- A shoe for the nose of a 1.4 kg quadcopter: it takes knocks on the plate's edge and is the front landing foot.
- The plate is 3 mm thick. Datum: its underside, with y = 0 at the aircraft's centre and the nose toward -y.
- The nose's front edge lies at y = -83, it is 40 mm wide near y = -70, and narrows to 34.6 by y = -55.
- Two M3 screws from below at (±15.7, -70.5), drawn to 0.6 N m (1,000 N), must stay tight.
- The other landing feet put their screw heads 2.5 mm below the plate, and these two must be level with them.
- The plate has weight-saving windows at the nose.
- 400 a year; outdoors.

The shoe wraps round a curved edge, and 400 a year don't pay for a mould, so it is sintered in PA12 powder.

Its floor is 2.5 mm thick, which levels the screw heads with the other feet. A 1.8 mm wall follows the plate's edge with 0.2 mm of play and stands 1 mm above the plate, so a knock on the plate's edge meets nylon first. The wall's upper edge is bevelled, and it runs back to y = -46 along both sides.

An M3 head pressing 1,000 N on nylon makes 57 MPa, and the joint would creep loose. The holes are therefore 5.3 mm, with shallow 7.4 mm counterbores for flanged metal sleeves that carry the preload to the plate.

The floor repeats the plate's nose windows and is cut away in the middle at the back, to save mass. Two 2.2 mm spare holes lie behind the screws.

CAD program (FreeCAD, mm):

```python
"""Nose bumper. A shoe under the lower plate's nose; z = 0 is the plate's underside."""

import math
import FreeCAD as App
import Part
from FreeCAD import Vector

FOOT_T = 2.5
LOWER_T = 3
M2_HOLE = 2.2
PRINT_GAP = 0.2
FRONT_POST_AT = (15.7, -70.5)
WINDOW_R = 1.1
NOSE_EDGE = [(10, -83, 4), (19, -76, 5), (20, -68, 8), (17.3, -57, 12)]
NOSE_WINDOW = [(1.2, -80), (5, -80.5), (7.8, -76.5), (7.8, -70), (1.2, -72.5)]
SLEEVE_D, SLEEVE_FLANGE_D, SLEEVE_FLANGE_T, SLEEVE_PLAY = 5, 7, 0.5, 0.3
BUMPER_WALL, BUMPER_LIP, BUMPER_END_Y = 1.8, 1, -46
BUMPER_BEVEL = (1, 3)
BUMPER_FLOOR_BACK = [(13, -58, 2), (11, -67, 2)]
BUMPER_SPARE_HOLE = (15, -62.5)


def outline(corners, radius=0, grow=0, z=0):
    """A face through corners (x, y) or (x, y, radius), counterclockwise, grown outwards."""
    corners = [(*corner, radius)[:3] for corner in corners]
    points = [Vector(x, y, z) for x, y, _ in corners]
    bends = []
    for i, (_, _, r) in enumerate(corners):
        a = (points[i] - points[i - 1]).normalize()
        b = (points[(i + 1) % len(points)] - points[i]).normalize()
        out = Vector(a.y + b.y, -a.x - b.x, 0)
        corner = points[i] + out * (grow / (1 + a.dot(b)))
        if not r:
            bends.append((corner, None, corner))
            continue
        r += grow if a.cross(b).z > 0 else -grow
        half = a.getAngle(b) / 2
        reach = r * math.tan(half)
        middle = corner + (b - a).normalize() * (r / math.cos(half) - r)
        bends.append((corner - a * reach, middle, corner + b * reach))
    edges = []
    for i, (start, middle, end) in enumerate(bends):
        edges.append(Part.LineSegment(bends[i - 1][2], start).toShape())
        if middle is not None:
            edges.append(Part.Arc(start, middle, end).toShape())
    return Part.Face(Part.Wire(edges))


def across(corners):
    """The same corners on the other side of the centre line."""
    return [(-x, *rest) for x, *rest in reversed(corners)]


def whole(half):
    return [*half, *across(half)]


def pair(place):
    return [(side * place[0], place[1]) for side in (-1, 1)]


nose = whole([*NOSE_EDGE, (NOSE_EDGE[-1][0], BUMPER_END_Y + 5, 0)])
top = LOWER_T + BUMPER_LIP
inset, drop = BUMPER_BEVEL
outside = PRINT_GAP + BUMPER_WALL

bumper = outline(nose, grow=outside, z=-FOOT_T).extrude(Vector(0, 0, FOOT_T + top - drop))
bevel = Part.makeLoft([
    outline(nose, grow=outside, z=top - drop).OuterWire,
    outline(nose, grow=outside - inset, z=top).OuterWire,
], True, True)
bumper = bumper.fuse(bevel).removeSplitter()

bumper = bumper.cut(outline(nose, grow=PRINT_GAP).extrude(Vector(0, 0, top)))
bumper = bumper.cut(Part.makeBox(60, 20, 20, Vector(-30, BUMPER_END_Y, -10)))

floor_back = whole([*reversed(BUMPER_FLOOR_BACK), (NOSE_EDGE[-1][0], BUMPER_END_Y + 1, 0)])
cuts = [outline(floor_back).extrude(Vector(0, 0, -FOOT_T))]
for window in (NOSE_WINDOW, across(NOSE_WINDOW)):
    cuts.append(outline(window, WINDOW_R).extrude(Vector(0, 0, -FOOT_T)))
for x, y in pair(FRONT_POST_AT):  # the sleeves' flanges lie flush
    at = Vector(x, y, -FOOT_T)
    cuts.append(Part.makeCylinder((SLEEVE_D + SLEEVE_PLAY) / 2, FOOT_T, at))
    cuts.append(Part.makeCylinder(SLEEVE_FLANGE_D / 2 + PRINT_GAP, SLEEVE_FLANGE_T, at))
for x, y in pair(BUMPER_SPARE_HOLE):
    cuts.append(Part.makeCylinder(M2_HOLE / 2, FOOT_T, Vector(x, y, -FOOT_T)))
for tool in cuts:
    bumper = bumper.cut(tool)

result = bumper
Part.show(result)
```
